One shaft joins a hub motor's rotor to its gears, 6,000 a year.

- Datum: the motor's front joint; plus is toward the brake.
- Gears: three planet wheels, module 1, 60 teeth with a profile shift of −0.4, 36 mm off the axis, from −12.6 to −4.6. The ratio is 5 to 1.
- Lip seal for 10 mm: −2 to 2.
- Ball bearing, 10 mm bore, pressed on: 2.5 to 8.5.
- Rotor hub, 10 mm bore: 9.5 to 22.5, resting on the bearing's inner ring through a 1 mm shim, driven by a 3 × 3 × 8 mm key at its middle and held by an 8 mm DIN 6799 clip.
- Ball bearing, 8 mm bore, sliding: 37.5 to 44.5.
- Room: from −17.5 to 45.5. The shaft enters from the gear side through seal and bearing.
- Load: the brake slips at 3.8 N m; 1,300 rpm in drive.
- Grease on the gear side, dry beyond the seal.

Five to one against 60 teeth means 12. So few teeth would be undercut without at least 0.30 of profile shift; 0.4 avoids that and matches the wheels. The brake's 3.8 N m puts 3.8 / 3 / 6 mm = 211 N on each mesh, over and over on the same twelve teeth, so I use case-hardened 16MnCr5.

Teeth and shaft are one piece, turned from bar and hobbed. The tooth roots lie at 10.3 mm diameter and the journal beside them at 10.01, so the hob runs out freely. Seal and bearing share that journal, which is ground after hardening.

From there the seats step down toward the brake: 9.98 mm under the rotor, 7.99 mm in the rear bearing. The shaft therefore passes through seal and bearing from the gear side.

The keyway is 1.8 mm deep. Its 5 mm of straight flank carry 760 N, or 84 MPa. The clip's groove lies right behind the rotor hub. A centre in the tail end supports hobbing and grinding.

CAD program (CadQuery, mm):

```python
"""Sun shaft. Its z runs toward the brake from the gear's free end, which lies 13.5 mm before the motor's front joint.

MOTOR_JOINT, STATOR_Z and SHAFT_Z count from the hub's front; TAIL_Z and SUN_BEARING_Z count from the joint.
"""

from math import acos, cos, hypot, radians, sin, tan
import cadquery as cq

SUN_BEARING = (10, 22, 6)  # 6900, in clearance C3 as both its rings are pressed
TAIL_BEARING = (8, 22, 7)  # 608
JOURNAL_GRIP = 0.01
SLIP = 0.01
MODULE = 1
SUN_TEETH = 12
SUN_SHIFT = 0.4  # the wheels have as much the other way
BACKLASH = 0.05
ROOT_FILLET = 0.38
MOTOR_JOINT = 45
TAIL_Z = 37.5
SUN_BEARING_Z = 2.5
STATOR_Z = 54.5
ROTOR_HUB = 13
SHAFT_Z, SUN_WIDTH, SHAFT_TAIL, CENTRE_HOLE = 31.5, 9.5, 6.5, 2.5
KEY = 3
KEY_LENGTH = 8
KEY_DEPTH = 1.8
CLIP_D, CLIP_GROOVE = 8, 1.1  # DIN 6799
ROTOR_Z = STATOR_Z
SHAFT_SHOULDER = MOTOR_JOINT + TAIL_Z - SHAFT_Z
KEY_Z = ROTOR_Z + ROTOR_HUB / 2 - SHAFT_Z
CLIP_Z = ROTOR_Z + ROTOR_HUB - SHAFT_Z


def polar(r, angle):
    return (r * cos(radians(angle)), r * sin(radians(angle)))


def spin(points):
    """Revolves a half section of (r, z) points about z."""
    return cq.Workplane("XZ").polyline(points).close().revolve(360, (0, 0, 0), (0, 1, 0))


def tooth_flank(teeth, thickness, root, tip):
    """(radius, half angle) along a 20 degree involute, for a tooth of that thickness on the pitch circle."""
    pitch_r, pressure = MODULE * teeth / 2, radians(20)
    base = pitch_r * cos(pressure)
    start = max(base, root)
    half = lambda r: (thickness / (2 * pitch_r) + tan(pressure) - pressure - tan(acos(base / r)) + acos(base / r)) / radians(1)
    return [(root, half(start))] * (root < base) + [(r, half(r)) for r in (start, start + 0.45 * (tip - start), tip)]


def toothed(teeth, flank):
    """A gear's outline, with a tooth at the angle 0."""
    step = 360 / teeth
    (root, foot), (tip, _) = flank[0], flank[-1]
    sketch = cq.Workplane("XY").moveTo(*polar(root, -foot))
    for k in range(teeth):
        middle = k * step
        rise = [polar(r, middle - a) for r, a in flank]
        fall = [polar(r, middle + a) for r, a in reversed(flank)]
        if len(flank) == 4:
            sketch = sketch.lineTo(*rise[1])
        sketch = (
            sketch.threePointArc(rise[-2], rise[-1])
            .threePointArc(polar(tip, middle), fall[0])
            .threePointArc(fall[1], fall[2])
        )
        if len(flank) == 4:
            sketch = sketch.lineTo(*fall[3])
        sketch = sketch.threePointArc(polar(root, middle + step / 2), polar(root, middle + step - foot))
    return sketch.close()


def tip_d(teeth, shift=0):
    return MODULE * (teeth + 2 + 2 * shift)


def spur(teeth, width, shift=0):
    thickness = MODULE * (radians(90) + 2 * shift * tan(radians(20))) - BACKLASH
    tip = tip_d(teeth, shift) / 2
    root = tip - 2.25 * MODULE
    return (
        toothed(teeth, tooth_flank(teeth, thickness, root, tip))
        .extrude(width)
        .edges("|Z")
        .filter(lambda e: hypot(e.Center().x, e.Center().y) < root + 0.01)
        .fillet(ROOT_FILLET)
    )


JOURNAL_D, SHAFT_D, TAIL_D = SUN_BEARING[0] + JOURNAL_GRIP, SUN_BEARING[0] - 0.02, TAIL_BEARING[0] - SLIP
JOURNAL_END = MOTOR_JOINT + SUN_BEARING_Z + SUN_BEARING[2] - SHAFT_Z

r, tail, tip, end = SHAFT_D / 2, TAIL_D / 2, tip_d(SUN_TEETH, SUN_SHIFT) / 2, SHAFT_SHOULDER + SHAFT_TAIL

gear = spur(SUN_TEETH, SUN_WIDTH, SUN_SHIFT).cut(spin([(tip - 1.5, -1), (tip + 1, 1.5), (tip + 1, -1)]))

journals = spin([
    (0, SUN_WIDTH), (JOURNAL_D / 2, SUN_WIDTH), (JOURNAL_D / 2, JOURNAL_END), (r, JOURNAL_END + 0.5),
    (r, CLIP_Z), (CLIP_D / 2, CLIP_Z), (CLIP_D / 2, CLIP_Z + CLIP_GROOVE), (r, CLIP_Z + CLIP_GROOVE),
    (r, SHAFT_SHOULDER - 0.3), (r - 0.3, SHAFT_SHOULDER), (tail, SHAFT_SHOULDER),
    (tail, end - 0.6), (tail - 0.6, end), (0, end),
])

centre_hole = spin([(0, end - CENTRE_HOLE), ((CENTRE_HOLE + 1) * tan(radians(30)), end + 1), (0, end + 1)])

keyway = (
    cq.Workplane("YZ")
    .workplane(offset=SUN_BEARING[0] / 2 - KEY_DEPTH)
    .center(0, KEY_Z)
    .slot2D(KEY_LENGTH, KEY, 90)
    .extrude(KEY)
)

result = gear.union(journals).cut(centre_hole).cut(keyway)
```
